A warehouse carrier has a welded steel frame with two side walls. This cross wall ties them together at the front, and carries the laser scanner and the lining of the scanner's slot. Datum: the floor under the machine's middle, x across, y toward the tail, z up.

- Side walls: inner faces at x ±138. Base plate: top at z 44. Mast bridge: underside at z 313. All are steel and welded to this part, whose front face is at y -302.
- Slot lining: M4 screws at x ±88, z 166 and 232.
- Scanner bracket, 68 wide: M4 screws at x ±24, z 113 and 123.
- All these screws come from the front. The back can't be reached later.
- Leads pass at z 132, x 75 and -70 to -98; at z 75, x -108; and at z 256 to 285 between x -106 and 82.
- A 400 N side blow on the mast, 904 up, must not rack the walls.
- 300 a year.

Everything round this plate is welded steel, so it is S235 too: 2 mm, laser cut, with no bends. It fills the bay, 276 wide and 269 high, and can be welded along all four edges, which keeps the walls square under a side blow.

The eight screw points are 5.4 mm holes for M4 clinch nuts, because nobody can hold a nut behind the plate later.

Two lower windows, 72 x 90, let the scanner's leads and the low lead through. They leave a 96 mm land between them for the 68 mm bracket. The upper window, 230 x 52, spans z 244 to 296 and takes the leads to the mast. A fourth window, 130 x 60, lies in the middle. Bands of 15 to 23 mm stay along the edges for the welds, and all window corners are R12. The upper lining holes keep 9 mm of metal to the window above them.

CAD program (FreeCAD, mm):

```python
"""Front bulkhead. X and z are the machine's; y = 0 is the middle of the plate's thickness, which stands at the machine's y -301."""

import FreeCAD as App
import Part
from FreeCAD import Vector

CLINCH_HOLE = {4: 5.4, 5: 6.4}
SKIN = 1.5
SKIRT_Z, DECK_Z = 42, 322
SLOT_Z0 = 180
SLOT_Z1 = 218
MAT_T, DECK_T = 2, 4
FRAME_Z = DECK_Z - MAT_T - DECK_T
BASE_T = 2
WALL_T = 2
BRIDGE_T = 3
FLOOR_Z = SKIRT_Z + BASE_T
WALL_X = 138
LIDAR_BODY_H = 40
LIDAR_Z = SLOT_Z0 - SKIN - 1.5 - LIDAR_BODY_H
SHIM_T = 1
BRACKET_Z = LIDAR_Z - SHIM_T
BRACKET_SCREWS = (48, 10)
BRACKET_SCREW_Z = BRACKET_Z - 18
LINER_SCREW_X = 88
LINER_SCREW_UP = 14
SIDES = (-1, 1)  # the robot's right, its left


def grid(span, at=(0, 0)):
    """The corners of a rectangle."""
    return [(at[0] + i * span[0] / 2, at[1] + j * span[1] / 2) for i in SIDES for j in SIDES]


def bore(part, points, d):
    """Holes through the plate, along y."""
    holes = [Part.makeCylinder(d / 2, 2 * WALL_T, Vector(x, -WALL_T, z), Vector(0, 1, 0)) for x, z in points]
    return part.cut(holes)


def bulkhead(top, windows):
    wall = Part.makeBox(2 * WALL_X, WALL_T, top - FLOOR_Z, Vector(-WALL_X, -WALL_T / 2, FLOOR_Z))
    cutters = []
    for x, z, w, h in windows:
        window = Part.makeBox(w, 2 * WALL_T, h, Vector(x - w / 2, -WALL_T, z - h / 2))
        corners = [e for e in window.Edges if e.BoundBox.YLength > WALL_T]
        cutters.append(window.makeFillet(12, corners))
    return wall.cut(cutters)


LINER_HOLES = [(s * LINER_SCREW_X, z) for z in (SLOT_Z0 - LINER_SCREW_UP, SLOT_Z1 + LINER_SCREW_UP) for s in SIDES]
BRACKET_HOLES = grid(BRACKET_SCREWS, (0, BRACKET_SCREW_Z))

plate = bulkhead(FRAME_Z - BRIDGE_T, [(-84, 104, 72, 90), (84, 104, 72, 90), (0, 270, 230, 52), (0, 195, 130, 60)])
plate = bore(plate, LINER_HOLES + BRACKET_HOLES, CLINCH_HOLE[4])

result = plate
Part.show(result)
```
